Two identical hubs couple a motor to a pump. Each sits on one shaft, and a rubber spider between them passes the torque. Datum: shaft axis and the hub's inner face; angles from the key.

- Shaft 12.70 mm; key 3.175 mm square, its top 7.74 mm from the axis.
- Two M6 x 12 set screws bear on the key (0°) and shaft (90°), sunk when tight.
- Spider: six straight legs 6.9 mm thick, at 30° and every 60° on, tips at radius 22.25 mm; core radius 13 mm, root fillets 1 mm.
- Other hub's face 12.7 mm away; at worst 0.4 mm nearer, tilted 1° and offset 0.38 mm.
- 10.2 N m either way; must still drive if the spider is lost.
- At most 50 mm across, 26 mm behind the inner face, 260 g.
- Indoors, oil mist.
- 40,000 a year, at low cost.

Six legs shared between two identical hubs give three jaws each. Their flanks leave slots 7.2 mm wide, 0.3 mm more than a leg. If the spider is lost, the jaws meet and drive.

At 40,000 a year, pressed and sintered steel pays: the jaws leave the die finished. That asks for straight walls, 0.5 mm root radii and a 0.2 mm land below the tip chamfers.

The jaws are 11.6 mm high and face pads of 0.3 mm, so 0.8 mm is free at the tips. Close spacing takes 0.4 mm and tilt 0.39 mm, which only just fits. Inside, they start at radius 13.5 mm, which clears the core at full offset. Corners of 1.5 mm radius spare the leg roots.

The body is 45 mm across and 21 mm long. Each further millimetre adds 10 g, so 26 mm would be too heavy. The screw holes are drilled and tapped, the bore turned and the keyway broached, with 0.13 mm left over the key.

The part in build123d (millimetres):

```python
"""Hub. Outer end on z = 0, jaws up, keyway toward +x."""

from math import cos, radians, sin, sqrt
from build123d import *

OUTER_D = 45
LENGTH = 54.7
GAP = 12.7
BODY = (LENGTH - GAP) / 2  # length without the jaws
END_RADIUS = 2
EDGE = 0.3  # chamfer at the bore's mouths
COVE_AT = 10  # from the outer end; the screws stand in the cove
COVE_RADIUS = 4
COVE_DEPTH = 0.3
PAD_HEIGHT = 0.3  # a low pad faces each jaw tip of the other hub
PAD_DRAFT = 10
TIP_CLEARANCE = 0.8  # leaves room for the rated tilt with the hubs set 0.4 too close
JAWS = 3
JAW_HEIGHT = GAP - PAD_HEIGHT - TIP_CLEARANCE
JAW_INNER_D = 27
JAW_CORNER_RADIUS = 1.5  # spares the roots of the legs
JAW_CHAMFER = 0.8  # leads the jaws in between the legs
JAW_LAND = 0.2  # flat at the chamfer's foot, for the rim of the punch
JAW_ROOT_RADIUS = 0.5
SLOT = 7.2  # between the flanks of meshed jaws
LEG_ANGLE = 180 / JAWS  # from leg to leg, and from the keyway to the first jaw
FLANK_ANGLE = LEG_ANGLE / 2
JAW_APEX = SLOT / 2 / sin(radians(FLANK_ANGLE))  # where a jaw's flanks would meet
HUB_LENGTH = BODY + JAW_HEIGHT
BORE = 12.7
KEY = 3.175
KEY_TOP = sqrt(BORE**2 - KEY**2) / 2 + KEY / 2  # from the axis
KEY_CLEARANCE = 0.13  # the 0.005 in that ANSI B17.1 leaves over the key
KEY_FLOOR = KEY_TOP + KEY_CLEARANCE
SCREW_D = 6
COUNTERSINK_D = 7.2  # clears the first thread all round, down in the cove too
SHAFT_SCREW_ANGLE = 90  # from the keyway
KEY_SCREW_ANGLE = 0  # second screw, over the key
SCREW_SEATS = {SHAFT_SCREW_ANGLE: BORE / 2, KEY_SCREW_ANGLE: KEY_TOP}  # the radius at which each tip bears


def polar(radius, angle):
    return radius * cos(radians(angle)), radius * sin(radians(angle))


def radial(radius, angle):
    """A place in the plane of a hub's screws, with z pointing away from the axis."""
    return Rot(0, 0, angle) * Pos(radius, 0, COVE_AT) * Rot(0, 90, 0)


def jaw_plan(first_angle):
    """Three wedges with rounded inner corners, reaching past the hub's rim."""
    with BuildSketch() as plan:
        with PolarLocations(JAW_APEX, JAWS, first_angle):
            Polygon((0, 0), polar(OUTER_D / 2, -FLANK_ANGLE), polar(OUTER_D / 2, FLANK_ANGLE), align=None)
        Circle(JAW_INNER_D / 2, mode=Mode.SUBTRACT)
        fillet(plan.vertices().sort_by_distance((0, 0, 0))[:2 * JAWS], JAW_CORNER_RADIUS)
    return plan.sketch


def jawed_body():
    """Body, jaws and pads, which keep the faces that the pressing gives them."""
    face = Plane.XY.offset(BODY)
    with BuildPart() as body:
        with BuildSketch():
            Circle(OUTER_D)
        extrude(amount=BODY)

        # Jaws
        extrude(face * jaw_plan(LEG_ANGLE), amount=JAW_HEIGHT - JAW_CHAMFER)
        fillet(body.edges(Select.LAST).group_by(Axis.Z)[0], JAW_ROOT_RADIUS)
        with BuildSketch(face.offset(JAW_HEIGHT - JAW_CHAMFER)):
            add(jaw_plan(LEG_ANGLE))
            offset(amount=-JAW_LAND)
        extrude(amount=JAW_CHAMFER, taper=45)

        # Pads
        extrude(face * jaw_plan(0), amount=PAD_HEIGHT, taper=PAD_DRAFT)

        # Rim
        with BuildSketch():
            Circle(OUTER_D / 2)
        extrude(amount=HUB_LENGTH, mode=Mode.INTERSECT)
    return body.part


with BuildPart() as hub:
    add(jawed_body())
    fillet(hub.edges().sort_by(Axis.Z)[0], END_RADIUS)
    with Locations((0, 0, COVE_AT)):
        Torus(OUTER_D / 2 - COVE_DEPTH + COVE_RADIUS, COVE_RADIUS, mode=Mode.SUBTRACT)

    # Bore and keyway
    Hole(BORE / 2)
    chamfer(hub.edges(Select.LAST).filter_by(GeomType.CIRCLE), EDGE)
    with BuildSketch():
        Rectangle(KEY_FLOOR, KEY, align=(Align.MIN, Align.CENTER))
    extrude(amount=BODY, mode=Mode.SUBTRACT)

    # Tapped holes
    with Locations([radial(OUTER_D / 2, angle) for angle in SCREW_SEATS]):
        CounterSinkHole(SCREW_D / 2, COUNTERSINK_D / 2, OUTER_D / 2, counter_sink_angle=90)

result = hub.part
```
